A toy's left foot rolls sideways on two rollers, 12 mm across and 7.6 long, on 2 x 12 mm axles that run fore and aft; with the origin on the floor, x outward and y back, their centres are at y -19 and 18.5, z 6, and above each hangs a ratchet pawl on a 2 mm pivot at z 15, whose 6 mm wing must not lift more than 15 degrees. This outer half of the shoe meets the inner half at x = 0 and grips a leg bar, 8.5 wide and 10 deep at x -2, turned 3 degrees to the foot, which has two collars 1.7 mm apart around z 17.7, each standing out 1.3 mm. The leg leans up to 7.5 degrees with the foot outward, and a child may pull the foot down with 90 N; 100,000 a year.

With the seam along the foot, axles, pawls and bar can all be laid into this half and trapped when the other half closes. No bearing needs its own screw.

Cross ribs on both sides of each roller leave it 0.2 mm of play a side. They carry half bores of 2.2 mm for the pawls' pivots, and thicker ribs outside them close the ends of the axles. A short rib over each wing stops the pawl at 15 degrees, so it falls back after the toy has been turned over.

A shelf 1.5 mm thick fits between the bar's collars. With its twin in the other half it bears a 90 N pull on about 2 x 1.3 x 10 = 26 mm², or 3.5 MPa.

The shell is ABS with a 1.3 mm wall, moulded along x. Its sole lies about 1.5 mm above the floor, so only the rollers touch. Two bosses take screws from the inner side, out of sight.

The part in CadQuery (millimetres):

```python
"""Left shoe outer."""

import cadquery as cq
from math import copysign, cos, hypot, pi, radians, sin, sqrt, tan

# the robot faces -Y; +X is its left
SIDES = (1, -1)
WALL, DRAFT, LEAN = 1.5, 0.7, 2  # thickness of the shelf; draft of ribs, bosses and holes; draft of the skin at its seam
RELIEF = 0.5  # height of moulded plates and depth of moulded grooves
LEAD_IN = 0.3  # chamfer on bores and shaft ends
PILOT_D = 1.9
BOSS_R, SPIGOT = 2.3, 0.8
PIN_D = 2
BAR_X = 20
BAR_W = 8.5
BAR_D = 10
FOOT_X = 22
TOE_OUT = 3
SHOE = [(0, -34.5, 27.5, 16.2, 3.4), (7, -34.5, 27.5, 16.2, 3.4), (13, -34, 27.2, 16, 3.3), (18.5, -31.8, 26.2, 14.8, 3.1), (22.5, -27.5, 23, 12.3, 2.9),
        (24.7, -22, 18, 9, 2.7), (25.7, -15, 12, 4.5, 2.5)]
SOLE_Z, SHOE_BAND_Z, SHOE_SHELF_Z, SHOE_SCREWS = 1.5, 12.5, 17.7, [(-27.5, 11), (2, 11)]
SHOE_WALL = 1.3
ROLLER_Y = (-19, 18.5)
ROLLER_R = 6
ROLLER_L = 7.6
AXLE_L = 12
PAWL_UP = 9
PAWL_WING, PAWL_WING_T, PAWL_LIFT = 6, 1.8, 15  # a tooth lifts it by 6.5 degrees
BAR_END = SHOE_SHELF_Z - WALL - 0.8


def rib(at, size, length, draft=DRAFT):
    """A rectangular post along X that starts at a point and widens along its way by the draft; size is along Y and Z."""
    grow = 2 * abs(length) * tan(radians(draft))
    return (
        cq.Workplane("YZ", origin=at)
        .rect(*size)
        .workplane(offset=length)
        .rect(size[0] + grow, size[1] + grow)
        .loft(ruled=True)
    )


def eased(rows, count=240):
    """Many rows on curves that pass through the given ones and never overshoot them."""
    steps = [hypot(b[0] - a[0], max(abs(v - u) for u, v in zip(a[1:4], b[1:4]))) for a, b in zip(rows, rows[1:])]
    rates = [[(v - u) / h for u, v in zip(a, b)] for a, b, h in zip(rows, rows[1:], steps)]
    slopes = [rates[0], *([2 * p * q / (p + q) if p * q > 0 else 0 for p, q in zip(a, b)] for a, b in zip(rates, rates[1:])), rates[-1]]
    run, out = [sum(steps[:k]) for k in range(len(steps) + 1)], []
    for i in range(count + 1):
        spot = run[-1] * i / count
        k = min(sum(r <= spot for r in run), len(steps)) - 1
        t, h = (spot - run[k]) / steps[k], steps[k]
        out.append([(1 + 2 * t) * (1 - t) ** 2 * a + t * (1 - t) ** 2 * h * p + t * t * (3 - 2 * t) * b + t * t * (t - 1) * h * q
                    for a, b, p, q in zip(rows[k], rows[k + 1], slopes[k], slopes[k + 1])])
    return out


def spaced(rows, count):
    """count + 1 rows at even steps along the given ones."""
    run = [0]
    for a, b in zip(rows, rows[1:]):
        run.append(run[-1] + hypot(*(v - u for u, v in zip(a[:4], b[:4]))))
    out = []
    for i in range(count + 1):
        s = run[-1] * i / count
        k = min(sum(r <= s for r in run), len(rows) - 1)
        out.append([u + (v - u) * (s - run[k - 1]) / (run[k] - run[k - 1]) for u, v in zip(rows[k - 1], rows[k])])
    return out


def half_section(z, low, high, depth, fullness, past, slope):
    """Half a rounded section: low to high along the seam and depth along X. It starts a little past the seam."""
    lean = tan(radians(LEAN)) * depth
    turns = [k * pi / 200 for k in range(201)]
    rise = [sin(t) ** (2 / fullness) if 0 < k < 200 else 0 for k, t in enumerate(turns)]
    fine = [((low + high) / 2 + ((high - low) / 2 - lean * r) * copysign(abs(cos(t)) ** (2 / fullness), cos(t)), (depth + past) * r - past)
            for t, r in zip(turns, rise)]
    points = [cq.Vector(v, u, z + slope * v) for u, v in spaced(fine, 12)]
    reach = (points[1] - points[0]).Length
    ways = [cq.Vector(way * depth, -lean, way * depth * slope).normalized() * reach for way in SIDES]
    curve = cq.Edge.makeSpline(points, tangents=ways, parameters=list(range(13)), scale=False)
    return cq.Wire.assembleEdges([curve, cq.Edge.makeLine(points[-1], points[0])])


def half_body(rows, inset, count):
    """One side of a sculpted body, lofted through rows (z, low, high, depth, fullness).
    An inset gives the surface that far under the skin (over it, if negative); the top end has a wall."""
    fine = eased(rows)
    if inset:
        way, moved = copysign(1, inset), []
        for z, *_, fullness in fine:
            near = [(r, sqrt(inset ** 2 - (r[0] - z) ** 2)) for r in fine if abs(r[0] - z) < abs(inset)]
            moved.append([z, *(side * way * min(side * way * r[i] - d for r, d in near) for i, side in ((1, -1), (2, 1), (3, 1))), fullness])
        fine = [r for r in moved if rows[0][0] - 1e-6 <= r[0] <= rows[-1][0] - inset + 1e-6]
    low, high = rows[0][0], rows[-1][0]  # the sections slope a little, which drafts the flat ends
    sections = [half_section(*r, 0.8 + inset / 4, tan(radians(DRAFT)) * (low + high - 2 * r[0]) / (high - low)) for r in spaced(fine, count)]
    return cq.Workplane(obj=cq.Solid.makeLoft(sections))


def screw_boss(meet):
    """The boss that a screw cuts its thread in."""
    slope = tan(radians(DRAFT))
    lead = LEAD_IN / (1 - slope)
    return (
        cq.Workplane("XY", origin=meet)
        .polyline([(0, 0), (0, BOSS_R - LEAD_IN), (lead, BOSS_R + lead * slope), (40, BOSS_R + 40 * slope), (40, 0)])
        .close()
        .revolve(360, (0, 0, 0), (1, 0, 0))
    )


def pilot_hole(meet, depth):
    """The boss's pilot hole, with a lead-in at its mouth."""
    slope, radius = tan(radians(DRAFT)), PILOT_D / 2
    lead = LEAD_IN / (1 - slope)
    return (
        cq.Workplane("XY", origin=meet)
        .polyline([(-0.05, 0), (-0.05, radius + LEAD_IN + 0.05), (lead, radius - lead * slope), (depth, radius - depth * slope), (depth, 0)])
        .close()
        .revolve(360, (0, 0, 0), (1, 0, 0))
    )


def bar_seat():
    """The opening in the shoe that grips the bar, which stands square while the foot is toed out."""
    flats = (
        cq.Workplane("XY")
        .box(BAR_W + 0.04, 20, 40, centered=(True, True, False))
        .translate((BAR_X - FOOT_X, 0, BAR_END - 1))
        .rotate((0, 0, 0), (0, 0, 1), -TOE_OUT)
    )
    y = (BAR_X - FOOT_X) * sin(radians(-TOE_OUT))
    return flats.intersect(rib((8, y, 35), (BAR_D + 0.4, 50), -16))


def under_sole(inset):
    """What is cut away under the sole. It rises 1 degree toward the outer edge, as draft."""
    rise, z = 30 * tan(radians(1)), SOLE_Z + inset
    return cq.Workplane("XZ").polyline([(-30, z - rise), (30, z + rise), (30, -10), (-30, -10)]).close().extrude(50, both=True)


def shoe_body(inset=0):
    """The outer side of the shoe."""
    return half_body(SHOE, inset, 18).cut(under_sole(inset))


middle, room = shoe_body(RELIEF), shoe_body(SHOE_WALL)

# Skin with its raised band, hollowed and cut off at the seam
band = shoe_body(-RELIEF).cut(under_sole(0.05)).intersect(rib((-1, 0, 0), (100, 2 * SHOE_BAND_Z), 30, -DRAFT))
shoe = shoe_body().union(band).cut(room).cut(cq.Workplane("YZ").rect(600, 600).extrude(-300))
behind_band = rib((-1, 0, 0), (100, 2 * (SHOE_BAND_Z - SHOE_WALL)), 30, -DRAFT).cut(under_sole(SHOE_WALL))
shoe = shoe.cut(shoe_body(SHOE_WALL - RELIEF).intersect(behind_band))

# Ribs with half bearings for the pawls and blind ones for the axles, and the shelf that holds the bar
ribs = rib((0, sum(ROLLER_Y) / 2, SHOE_SHELF_Z), (ROLLER_Y[1] - ROLLER_Y[0] - ROLLER_L - 1.6, WALL), 20)
wing = PAWL_WING * sin(radians(PAWL_LIFT)) + PAWL_WING_T / 2 * cos(radians(PAWL_LIFT))
for y in ROLLER_Y:
    for s in SIDES:
        ribs = ribs.union(rib((0, y + s * (ROLLER_L / 2 + 0.8), 9), (1.2, 18), 20))
        ribs = ribs.union(rib((0, y + s * AXLE_L / 2, ROLLER_R), (2.2, 4), 20))
    # a rib over each pawl's wing stops it long before it could fall over centre
    ribs = ribs.union(rib((0, y, ROLLER_R + PAWL_UP + wing + 5.05), (1.2, 10), 20))
shoe = shoe.union(ribs.intersect(middle))

# Screw bosses, rooted in the middle of the wall
for y, z in SHOE_SCREWS:
    meet = (-SPIGOT, y, z)
    shoe = shoe.union(screw_boss(meet).intersect(middle)).cut(pilot_hole(meet, 30).intersect(room))

# Bearings of the axles and pawls, the bar's seat and the roller windows
for y in ROLLER_Y:
    pins = (
        cq.Workplane("XZ", origin=(0, y, 0))
        .pushPoints([(0, ROLLER_R), (0, ROLLER_R + PAWL_UP)])
        .circle(PIN_D / 2 + 0.1)
        .extrude(AXLE_L / 2 + 0.15, both=True)
    )
    shoe = shoe.cut(pins)
shoe = shoe.cut(bar_seat())
for y in ROLLER_Y:
    shoe = shoe.cut(rib((ROLLER_R + 0.5, y, ROLLER_R - 2), (ROLLER_L + 0.25, 8), -(ROLLER_R + 2)))

result = shoe
```
